- Locks a feed lever in either of two positions by dropping into a hole in the gearbox lid. The operator lifts it by a knob.
- Datum: the top of the lid's raised pad, in which the holes lie, upward positive.
- Lid holes: 6.2 mm in diameter, 5 mm deep.
- Guide sleeve in the lever: bore 9 mm from 1 to 12 mm, 7.5 mm from 12 to 34, 5 mm from 34 to 42.
- Spring: 7 mm outside, wire 0.7 mm, under the step at 34 mm. Its lower end at rest is at 7 mm, and it must push the part down.
- Knob: rests on the sleeve at 42 mm; bore 5 mm up to 53 mm, cross hole 2 mm at 47.5 mm.
- Lift: 5 mm, with a positive stop.
- Side load at the tip: 50 N. Rain and dust.
- 200 a year.

This is one slim turned piece of C45, 56 mm long, with three diameters. It is blackened and oiled, because bare steel would rust in the rain and stick in the sleeve. Blackening protects only while it holds oil, and rain washes that out, so the stem needs a fresh drop under the lifted knob regularly.

The 6 mm tip reaches 4 mm into the lid. A lift of 5 mm therefore frees it with 1 mm to spare. Above the tip a collar, 8.85 mm across and 4 mm long, does three jobs. It guides the lower end in the 9 mm bore, the spring stands on it, and it meets the step at 12 mm after exactly 5 mm of lift.

The stem is 4.92 mm, which passes inside the spring and runs in the sleeve's 5 mm top bore. The two guides lie far apart, so the plunger doesn't tilt and jam. A 2 mm cross hole pins the knob, and the stem ends 1 mm short of the knob's blind bore.

The side load acts about 7 mm below the collar's middle. The 50 × 7 = 350 N mm put about 30 MPa in the stem just above the collar, the weakest section.

The model, in CadQuery:

```python
"""Plunger. Up is +z; the datum, the top of the lid's pad, lies at z = 116."""

import cadquery as cq

PIN_D = 6
PLUNGER_TIP = 112
PLUNGER_COLLAR = (119, 123)
PLUNGER_STEM = 5
KNOB_PIN_V = 163.5
KNOB_TOP = 173

edge = 0.4


def cross_hole(d, z, reach=60):
    return cq.Workplane("YZ", origin=(0, 0, z)).circle(d / 2).extrude(reach, both=True)


pin = (
    cq.Workplane("XY", origin=(0, 0, PLUNGER_TIP))
    .circle(PIN_D / 2)
    .extrude(PLUNGER_COLLAR[0] - PLUNGER_TIP)
    .faces("<Z")
    .edges()
    .chamfer(edge)
)
collar = (
    cq.Workplane("XY", origin=(0, 0, PLUNGER_COLLAR[0]))
    .circle(8.85 / 2)
    .extrude(PLUNGER_COLLAR[1] - PLUNGER_COLLAR[0])
    .edges("%CIRCLE")
    .chamfer(edge)
)
stem = (
    cq.Workplane("XY", origin=(0, 0, PLUNGER_COLLAR[1]))
    .circle((PLUNGER_STEM - 0.08) / 2)
    .extrude(KNOB_TOP - 5 - PLUNGER_COLLAR[1])
    .faces(">Z")
    .edges()
    .chamfer(edge)
)

plunger = pin.union(collar).union(stem).cut(cross_hole(2, KNOB_PIN_V))

result = plunger
```
